Left half of a 7 kg survey aircraft's hollow body; the right half joins it on x = 0. In mm: x left, y aft of the wing's leading edge, z up from the belly. 400 a year.

- Motor plate Ø76 × 4, front y −224, z 77, pulls 57 N; Ø56 mouth.
- Battery tray: half width 40, y −184 to −14, underside z 23.5.
- Plywood plate x 75–78, y 20–262, z 40–130.5.
- Wing rib: x 95, chord 298, underside z 103. Tubes Ø20 (y 45, z 116), Ø18 (y 180, z 114).
- Top hatches y −204 to 4, 95 to 600; camera hatch below, y 8–272, half width 65.
- Controller box 44 × 73, from below at y −128.
- Parachute between y 278 and 457.
- Tail root (35, 817, 111), rising 34.5°, swept 8.3°; its socket needs Ø11.5, 76 ahead.
- Button Ø8: y 229, z 75.

This half has to be light and still give a seat to a dozen other pieces. Moulded foam does both in one shot. I part the body on its middle plane, so the seats and hollows draw sideways, with 1.2° of draft on their flanks.

The wall is 4.5 mm. Foam stands further in where something bears on it: round the motor plate, under the tray and along the hatch edges. Two bulkheads, 4 mm thick at the joint, bound the parachute's room. Behind y 720 the tail is solid apart from its pockets, because the tail joint needs foam round it. The wing's aerofoil fairs into the body inboard of the rib.

Five pegs, 6 mm long and tapered, locate the other half. The roof's peg stands at y 17, z 141, where it has nearly 6 mm of foam all round. The thick foam of the roof ends at y 49: at y 53 the peg would hang on a sliver 0.4 mm deep and have no socket opposite. I ask the right half's designer for the socket at the same place, 8.8 mm wide at the joint and 6.1 mm deep. The tail joint's holes rise at 34.5° to the mould's draw, so they are drilled afterwards. The button's hole is drilled too.

The model, in CadQuery:

```python
"""Left fuselage."""

import math
import cadquery as cq

DRAFT = 1.2
SLOPE = math.tan(math.radians(DRAFT))
PLY = 3
HULL = [(-259, 32, 45, 109, 2.0), (-235, 48, 23, 121, 2.35), (-190, 67, 6, 132, 2.95), (-110, 85, 0.5, 146, 3.1), (0, 94, 0.5, 152, 3.2),
        (150, 94, 0.5, 153, 3.2), (300, 87, 0.5, 153, 3.2), (450, 75, 6, 149, 3.2), (600, 62, 26, 140, 3.1), (720, 49, 52, 132, 3.0),
        (820, 34, 75, 125, 3.0), (848, 27, 85, 121, 2.8), (860, 14, 96, 114, 2.4)]
HULL_WALL = 4.5
FAIRING = [(95, 0), (82, 1.5), (68, 4), (52, 7)]  # wing root fairing: x, growth of the aerofoil
THRUST_Z = 77
BULKHEADS, BULKHEAD_T, TAIL_CONE = (274, 457), 4, 720  # ahead of and behind the parachute; where the tail turns solid
PEGS = [(-234, 36), (17, 141), (281, 12), (768, 69), (846, 104)]  # y, z on the joint of the halves
PEG_D, PEG_H = 9, 6
ROOT_POCKETS = [(61, 95, 106, 124), (195, 235, 105, 117)]  # behind the stiffeners: y and z from and to
NOSE_BORE, MOTOR_ROOM = 56, 62  # at the ring, and round the motor
CONDUIT_X = -48
CONDUIT_Z = 116
CONDUIT_D = 12
CONDUIT_Y = (270, 465)
BATTERY_HATCH = [(-204, 165), (-202, 114), (-22, 119), (2, 133), (4, 165)]  # its cut, from the side
REAR_HATCH = [(95, 62, 137), (300, 56, 137), (600, 32, 126)]  # y, half width, seat
CAMERA_HATCH = [(8, 65, 18), (272, 65, 18)]  # the 130 mm camera opening
HATCH_WAYS = [(112, 268, 50), (286, 455, 40), (466, 596, 26)]  # through the rear hatch's seat: from, to, half width
LEDGE = 15
MAGNET_D, MAGNET_H = 8, 3
REAR_MAGNETS = [(103, 136), (277, 136)]  # y, z
HATCH_TONGUE = (22, 30)
CAMERA_MAGNETS = [(15.5, 19), (264.5, 19)]
SILL_MAGNET, SILL_HALF = (61, -150, 115), 53
CEILING = 130
FIREWALL_Y, FIREWALL_T, FIREWALL_D = -224, 4, 76
TRAY_Y, TRAY_HALF, TRAY_Z = (-184, -14), 40, 23.5
STRAP_Y, STRAP_W, STRAP_T = (-140, -60), 20, 1.5
STIFFENER_X = 75  # the camera bay is 150 wide
STIFFENER = [(20, 40), (262, 44), (262, 112), (190, 127.5), (72, 127.5), (54, 130.5), (37, 130.5), (20, 120)]
DECK_Z = 101
ANTENNA_Y = 35
ANTENNA_FOOT = 152
ANTENNA_BASE = [(20, 1.6), (17, -7), (9, CEILING - PLY - ANTENNA_FOOT)]  # diameter and end of its flange, body and stem
SWITCH_AT, SWITCH_D = (85, 229, 75), 8  # under the left wing
GNSS_Y, GNSS_Z, GNSS = 520, 114, (38, 38, 11)
CRUISE_ESC_Y = -128
ESC_BOX = (44, 73)
ESC_NOTCH = 22
CLARK_Y = [(0, 3.5, 3.5), (1.25, 5.45, 1.75), (2.5, 6.5, 1.15), (5, 7.9, 0.5), (10, 9.6, 0.1), (15, 10.68, 0.03), (20, 11.36, 0.01),
           (30, 11.7, 0), (40, 11.4, 0), (50, 10.52, 0), (60, 9.15, 0), (70, 7.35, 0), (80, 5.22, 0), (90, 2.8, 0), (97, 0.9, 0), (100, 0, 0)]
TRAILING_EDGE = 3
WING_Z, CHORD, WING_T = 103, 298, 34
RIB_X = 95
SPARS = [(45, 116, 18, 745), (180, 114, 16, 434)]  # y, z, diameter, outer end
TUBE_WALL = 1
PLUG_Y, PLUG_Z = 132, 116
TAIL_SERVO = (23, 10, 20, 5.5, 5.5, 1.5, 28)
TAIL_DIHEDRAL, TAIL_SWEEP, TAIL_APEX, TAIL_ROOT, TAIL_Y = 34.5, 8.3, 87, 42, 817
TAIL_RIB = 4.5
TAIL_SPAR_Y = -76
TAIL_SOCKET_D = 10.3
YOKE = (29, -8, 31, 14.4)
TAIL_PEG_Y = -34
TAIL_PEG_D = 5
TAIL_PEG_LONG = 7
TAIL_SERVO_TOP = -12
TAIL_SEAT_Y = (-24.5, 12)
SERVO_WAY, SERVO_WAY_PARTING = (792.8, 827), 106.8  # through the tail's root: y from and to; z


def lean(degrees):
    return math.tan(math.radians(degrees))


def outline(points, r=0):
    """A closed wire through the points of one plane, its corners rounded."""
    points = [cq.Vector(p) for p in points]
    corners = []
    for before, at, after in zip(points[-1:] + points, points, points[1:] + points[:1]):
        a, b = (before - at).normalized(), (after - at).normalized()
        half = math.acos(a.dot(b)) / 2
        run = r / math.tan(half)
        corners.append((at + a * run, at + (a + b).normalized() * (r / math.sin(half) - r), at + b * run))
    edges = []
    for (start, middle, end), following in zip(corners, corners[1:] + corners[:1]):
        if r:
            edges.append(cq.Edge.makeThreePointArc(start, middle, end))
        edges.append(cq.Edge.makeLine(end, following[0]))
    return cq.Wire.assembleEdges(edges)


def grown(points, by):
    """A polygon with its sides moved outward."""
    points = [cq.Vector(p) for p in points]
    turn = math.copysign(1, sum(a.cross(b).z for a, b in zip(points, points[1:] + points[:1])))
    out = []
    for before, at, after in zip(points[-1:] + points, points, points[1:] + points[:1]):
        m, n = (way.normalized().cross(cq.Vector(0, 0, turn)) for way in (at - before, after - at))
        out.append(at + (m + n) * (by / (1 + m.dot(n))))
    return out


def span(a0, a1, b0, b1):
    return [(a0, b0), (a1, b0), (a1, b1), (a0, b1)]


def drafted(points, floor, mouth, r=0):
    """A prism along x that has the outline (y, z) at its floor and opens toward its mouth."""
    ends = ((floor, 0), (mouth, abs(mouth - floor) * SLOPE))
    return cq.Solid.makeLoft([outline([cq.Vector(x, p.x, p.y) for p in grown(points, by)], r) for x, by in ends], True)


def pin(floor, mouth, d, slope=SLOPE):
    """A round core or boss that has its diameter at the floor and opens toward the mouth."""
    floor = cq.Vector(floor)
    way = cq.Vector(mouth) - floor
    if slope:
        return cq.Solid.makeCone(d / 2, d / 2 + way.Length * slope, way.Length, floor, way)
    return cq.Solid.makeCylinder(d / 2, way.Length, floor, way)


def rod(a, b, d):
    return pin(a, b, d, 0)


def block(x0, x1, y0, y1, z0, z1):
    return cq.Solid.makeBox(x1 - x0, y1 - y0, z1 - z0, cq.Vector(x0, y0, z0))


def drilled(at, along, d, depth):
    """A hole as a twist drill leaves it."""
    along = cq.Vector(along)
    end = cq.Vector(at) + along.normalized() * depth
    return rod(at, end, d).fuse(cq.Solid.makeCone(d / 2, 0, d / 2 * lean(31), end, along))


def less(shape, tools):
    for tool in tools:
        shape = shape.cut(tool)
    return shape


def even(rows, count, sizes):
    """Rows at even steps, on curves that pass through the given ones and never overshoot them."""
    steps = [math.hypot(b[0] - a[0], max(abs(v - u) for u, v in zip(a[1:sizes], b[1:sizes]))) for a, b in zip(rows, rows[1:])]
    rates = [[(v - u) / h for u, v in zip(a, b)] for a, b, h in zip(rows, rows[1:], steps)]
    slopes = [rates[0], *([2 * p * q / (p + q) if p * q > 0 else 0 for p, q in zip(a, b)] for a, b in zip(rates, rates[1:])), rates[-1]]
    out = []
    for i in range(count):
        s, k = i * sum(steps) / (count - 1), 0
        while k < len(steps) - 1 and s > steps[k]:
            s, k = s - steps[k], k + 1
        t, h = s / steps[k], steps[k]
        out.append([(1 + 2 * t) * (1 - t) ** 2 * a + t * (1 - t) ** 2 * h * p + t * t * (3 - 2 * t) * b + t * t * (t - 1) * h * q
                    for a, b, p, q in zip(rows[k], rows[k + 1], slopes[k], slopes[k + 1])])
    return out


def hull_points(y, half, belly, back, n, slope):
    """Thirteen points round the left half of a fuselage section, from back to belly, and the step between them."""
    mid, high = (belly + back) / 2, (back - belly) / 2
    fine = []
    for k in range(401):
        out, up = abs(math.sin(k * math.pi / 400)) ** (2 / n) * (0 < k < 400), math.cos(k * math.pi / 400)
        fine.append(cq.Vector(half * out, y, mid + (high - slope * half * out) * math.copysign(abs(up) ** (2 / n), up)))
    run = [0]
    for a, b in zip(fine, fine[1:]):
        run.append(run[-1] + (b - a).Length)
    step = run[-1] / 12
    points, i = [fine[0]], 0
    for k in range(1, 12):
        while run[i + 1] <= k * step:
            i += 1
        points.append(fine[i] + (fine[i + 1] - fine[i]) * ((k * step - run[i]) / (run[i + 1] - run[i])))
    return [*points, fine[-1]], step


def hull(wall=0):
    """The left half of the fuselage's skin, or of the room that lies a wall inside it."""
    rows, sections = even(HULL, 44, 4), []
    if wall:
        rows = [(row[0], *(row[k] + way * wall * math.hypot(1, (b[k] - a[k]) / (b[0] - a[0])) for k, way in ((1, -1), (2, 1), (3, -1))), row[4])
                for a, row, b in zip(rows, rows[1:], rows[2:]) if a[0] < TAIL_CONE + 10]
    for row in rows:
        points, step = hull_points(*row, lean(1.5))
        ways = [cq.Vector(way, 0, -lean(1.5)) * step for way in (1, -1)]
        curve = cq.Edge.makeSpline(points, tangents=ways, parameters=list(range(13)), scale=False)
        past = [p - cq.Vector(1, 0, 0) for p in (points[-1], points[0])]
        sections.append(cq.Wire.assembleEdges([curve, *cq.Wire.makePolygon([points[-1], *past, points[0]]).Edges()]))
    return cq.Solid.makeLoft(sections)


def hatch_seat(rows, up, start=-1.0):
    """The left half of the recess that a hatch lies in; up is 1 on the back and -1 on the belly."""
    sections = []
    for k, (y, half, seat) in enumerate(rows):
        end = (k == 0) - (k == len(rows) - 1)
        corners = [(start, -SLOPE * (half - start)), (half, 0), (half + 30 * SLOPE, 30), (start, 31)]
        sections.append(outline([(x, y + end * SLOPE * (x - h), seat + up * h) for x, h in corners]))
    return cq.Solid.makeLoft(sections, True)


def wing_section(x, front, rear, under, thick):
    """The wing's aerofoil at x."""
    def at(percent, ordinate):
        return cq.Vector(x, front + (rear - front) * percent / 100, under + thick * ordinate / CLARK_Y[7][1])

    lower = [at(p, low) for p, _, low in CLARK_Y[7:0:-1]]
    upper = [at(p, high) + cq.Vector(0, 0, TRAILING_EDGE * p / 100) for p, high, _ in CLARK_Y]
    marks = [-math.sqrt(row[0]) for row in CLARK_Y[7:0:-1]] + [math.sqrt(row[0]) for row in CLARK_Y]
    curve = cq.Edge.makeSpline(lower + upper, parameters=marks)
    corner = cq.Vector(x, rear, under)
    return cq.Wire.assembleEdges([curve, cq.Edge.makeLine(upper[-1], corner), cq.Edge.makeLine(corner, lower[0])])


def tail_plane():
    rise, sweep = math.radians(TAIL_DIHEDRAL), math.radians(TAIL_SWEEP)
    out, aft = cq.Vector(math.cos(rise), 0, math.sin(rise)), cq.Vector(0, 1, 0)
    return cq.Plane(cq.Vector(0, TAIL_Y, TAIL_APEX) + out * TAIL_ROOT, out * math.cos(sweep) + aft * math.sin(sweep), out.cross(aft))


def on_tail(x, y, z):
    return tail_plane().toWorldCoords((x, y, z))


def tail_block(*sizes):
    return block(*sizes).moved(cq.Location(tail_plane()))


def yoke_plane():
    """The plane of both tail spars; the origin is where their axes meet."""
    root, way = on_tail(0, TAIL_SPAR_Y, 0), tail_plane().xDir
    return cq.Plane(root - way * (root.x / way.x), (1, 0, 0), (0, -way.z, way.y))


def side_pocket(points, depth, r=0):
    return drafted(points, depth, -1, r)


def side_pad(points, start=-2):
    """Foam that stands from a fuselage half's wall toward the joint, as far as start."""
    return drafted(points, start, 100)


def magnet_seat(y, z):
    return rod((0, y, z - MAGNET_H - 1), (0, y, z + MAGNET_H + 1), MAGNET_D).intersect(
        side_pocket(span(y - 9, y + 9, z - MAGNET_H, z + MAGNET_H), 5))


def tail_seat_section(x, below, above, by=0.0):
    return [on_tail(x, y, z) for y, z in span(TAIL_SEAT_Y[0] - by, TAIL_SEAT_Y[1] + by, below, above)]


def to_centre(points, x, drop, slope):
    """The solid between a rectangle square to the tail's hinge and the fuselage's middle; its lower side falls by drop."""
    ends = [cq.Vector(x, p.y + fore * slope * p.x, p.z + (slope * p.x if high else -drop))
            for p, fore, high in zip(points, (-1, 1, 1, -1), (0, 0, 1, 1))]
    return cq.Solid.makeLoft([outline(points), outline(ends)], True)


def servo_way(outer):
    """The opening that a tail servo passes along its hinge line: the part that is moulded from outside, or from inside"""
    half = TAIL_SERVO[1] / 2 + 0.3
    heights, floor, mouth = ((SERVO_WAY_PARTING, 140), 18, 60) if outer else ((80, SERVO_WAY_PARTING), 40, 10)
    return tail_block(TAIL_SERVO_TOP - 0.5, 0, -40, 30, -half, half).intersect(drafted(span(*SERVO_WAY, *heights), floor, mouth))


def fuselage_skin():
    """The left half with its wing fairing, and the flat for the tail's root."""
    fairing = cq.Solid.makeLoft([wing_section(x, -0.6 * by, CHORD + 3 * by, WING_Z - 0.4 * by, WING_T + 1.4 * by) for x, by in FAIRING])
    return less(hull().fuse(fairing), [block(-10, 0, -300, 900, -50, 200), tail_block(-TAIL_RIB, 60, -260, 80, -60, 60), servo_way(True)])


def fuselage_pads():
    """Nose, seats, ledges, bulkheads and tail cone"""
    (front, _, seat), (bend, _, _), (rear, _, low) = REAR_HATCH
    tray = TRAY_Z - (TRAY_HALF + 2) * SLOPE
    return [
        side_pad(span(-300, FIREWALL_Y + FIREWALL_T + 4.5, -9, 170)), side_pad(span(TAIL_CONE, 900, -9, 170)),
        *(side_pad(span(y, y + BULKHEAD_T, -9, 170)) for y in BULKHEADS),
        side_pad(span(TRAY_Y[0], -83, -9, tray)), side_pad(span(TRAY_Y[1] - 6, TRAY_Y[1], -9, tray)),
        side_pad(span(SILL_MAGNET[1] - 8, SILL_MAGNET[1] + 8, SILL_MAGNET[2] - 9, 170), SILL_HALF),
        side_pad(span(2, ANTENNA_Y + 14, CEILING + 17 * SLOPE, 170)), side_pad(span(2, 288, -9, 23)),
        side_pad(span(14, 272, DECK_Z - 3, 170), STIFFENER_X + 1),
        side_pad([(front - 5, seat - 6.5), (bend, seat - 6.5), (rear + 5, low - 6.5), (rear + 27, low + 4), (rear + 27, 170), (front - 5, 170)]),
        side_pad(span(SWITCH_AT[1] - 9, SWITCH_AT[1] + 9, SWITCH_AT[2] - 9, SWITCH_AT[2] + 9), SWITCH_AT[0]),
        side_pad(span(GNSS_Y - 14, GNSS_Y + 14, GNSS_Z - 4.5, GNSS_Z - (GNSS[0] / 2 + 2) * SLOPE))]


def conduit_seat():
    """A slot through both bulkheads, with a round end."""
    x, r, y = abs(CONDUIT_X), CONDUIT_D / 2 + 0.05, CONDUIT_Y[0] - 2
    mouth = r + (x + 1) * SLOPE
    return (
        cq.Workplane("XZ", origin=(0, y, 0))
        .moveTo(x, CONDUIT_Z + r)
        .threePointArc((x + r, CONDUIT_Z), (x, CONDUIT_Z - r))
        .lineTo(-1, CONDUIT_Z - mouth)
        .lineTo(-1, CONDUIT_Z + mouth)
        .close()
        .extrude(-(CONDUIT_Y[1] + 2 - y))
        .val()
    )


def yoke_seat():
    half, bottom, top, thick = YOKE
    corners = [yoke_plane().toWorldCoords((0, *p)) for p in span(bottom, top, -thick / 2, thick / 2)]
    return side_pocket([(p.y, p.z) for p in corners], half + 0.1)


def fuselage_hollows():
    """All that the core of a fuselage half forms"""
    nose = HULL[0][0]
    firewall = rod((0, FIREWALL_Y - 3, THRUST_Z), (0, FIREWALL_Y + 7, THRUST_Z), FIREWALL_D).intersect(
        side_pocket(span(FIREWALL_Y + 0.3, FIREWALL_Y + FIREWALL_T - 0.3, 20, 130), 40))
    (camera_front, camera_half, _), (camera_rear, _, _) = CAMERA_HATCH
    esc_front, esc_rear = CRUISE_ESC_Y - ESC_BOX[1] / 2 - 0.1, CRUISE_ESC_Y + ESC_BOX[1] / 2 + 0.1
    rear_end = REAR_HATCH[-1][0]
    return [
        less(hull(HULL_WALL), fuselage_pads()),
        rod((0, nose - 5, THRUST_Z), (0, FIREWALL_Y, THRUST_Z), NOSE_BORE), rod((0, nose + 14, THRUST_Z), (0, FIREWALL_Y + 14, THRUST_Z), MOTOR_ROOM), firewall,
        side_pocket(BATTERY_HATCH, 100),
        side_pocket(grown(STIFFENER, 0.5), STIFFENER_X + PLY, 4),
        hatch_seat(REAR_HATCH, 1), *(side_pocket(span(a, b, 117, 160), half) for a, b, half in HATCH_WAYS),
        hatch_seat(CAMERA_HATCH, -1), side_pocket(span(camera_front + LEDGE + 1, camera_rear - LEDGE - 1, 5, 40), camera_half - 0.5, 3),
        side_pocket(span(esc_front, esc_rear, -8, 31), ESC_BOX[0] / 2 + 0.1),  # for the controller's box
        side_pocket(span(esc_front + 4, esc_rear - 4, 13.5, 31), TRAY_HALF - 5),  # beside it, under the tray
        *(side_pocket(span(*pocket), RIB_X - 8, 3) for pocket in ROOT_POCKETS),
        side_pocket([(-200, 30), (-188, 12), (-176, 10), (-150, 10), (-110, 6.5), (0, 6.5), (10, 30)], ESC_NOTCH / 2),  # cruise leads, under the tray
        side_pocket(span(STRAP_Y[0] - STRAP_W / 2 - 1, STRAP_Y[0] + STRAP_W / 2 + 1, TRAY_Z - STRAP_T - 0.1, 30), TRAY_HALF + 3),
        conduit_seat(), yoke_seat(),
        side_pocket(span(TAIL_CONE - 8, 760, 103, 114), 6, 2), side_pocket(span(755, 784, 76, 119), 27, 6), side_pocket(span(778, 805, 90, 101), 6, 2),  # the tail servos' leads
        to_centre(tail_seat_section(TAIL_SERVO_TOP + 0.5, -7.5, 7.5, 0.3), -1, 15, SLOPE), servo_way(False),
        side_pocket([(rear_end - 5, 134), (616, 135), (622, 146), (rear_end - 5, 146)], 8),  # finger dip
        side_pocket(span(rear_end - 10, rear_end + 26, 112, REAR_HATCH[-1][2] - 0.5), HATCH_TONGUE[0] / 2 + 1),
        *(rod((0, ANTENNA_Y, ANTENNA_FOOT + end), (0, ANTENNA_Y, 160), d + 0.1) for d, end in ANTENNA_BASE[1:]),
        *(pin((RIB_X + 1, y, z), (60, y, z), d + 2 * TUBE_WALL) for y, z, d, _ in SPARS),
        drafted(span(PLUG_Y - 31, PLUG_Y + 31, PLUG_Z - 7, PLUG_Z + 7), RIB_X + 1, 60, 3),
        *(magnet_seat(y, z) for y, z in REAR_MAGNETS + CAMERA_MAGNETS)]


def fuselage_pegs():
    return [pin((-PEG_H, y, z), (1, y, z), PEG_D - 2, lean(8)) for y, z in PEGS]


def fuselage_holes():
    """Drilled after moulding: for the tail's socket, its peg and a hatch magnet"""
    inward = tail_plane().xDir * -1
    x, y, z = SILL_MAGNET
    return [(on_tail(-TAIL_RIB, TAIL_SPAR_Y, 0), inward, TAIL_SOCKET_D + 1.2, 19),
            (on_tail(-TAIL_RIB, TAIL_PEG_Y, 0), inward, TAIL_PEG_D + 1, TAIL_PEG_LONG - TAIL_RIB + 1),
            ((x, y, z + 1), (0, 0, -1), MAGNET_D, MAGNET_H + 1)]


def switch_hole():
    return (SWITCH_AT[0] + 8, *SWITCH_AT[1:]), (-1, 0, 0), SWITCH_D + 0.2, 10


def fuselage_half():
    return less(fuselage_skin(), fuselage_hollows() + [drilled(*hole) for hole in fuselage_holes()])


result = (
    cq.Workplane(obj=fuselage_half())
    .union(cq.Compound.makeCompound(fuselage_pegs()))
    .cut(cq.Workplane(obj=drilled(*switch_hole())))
)
```
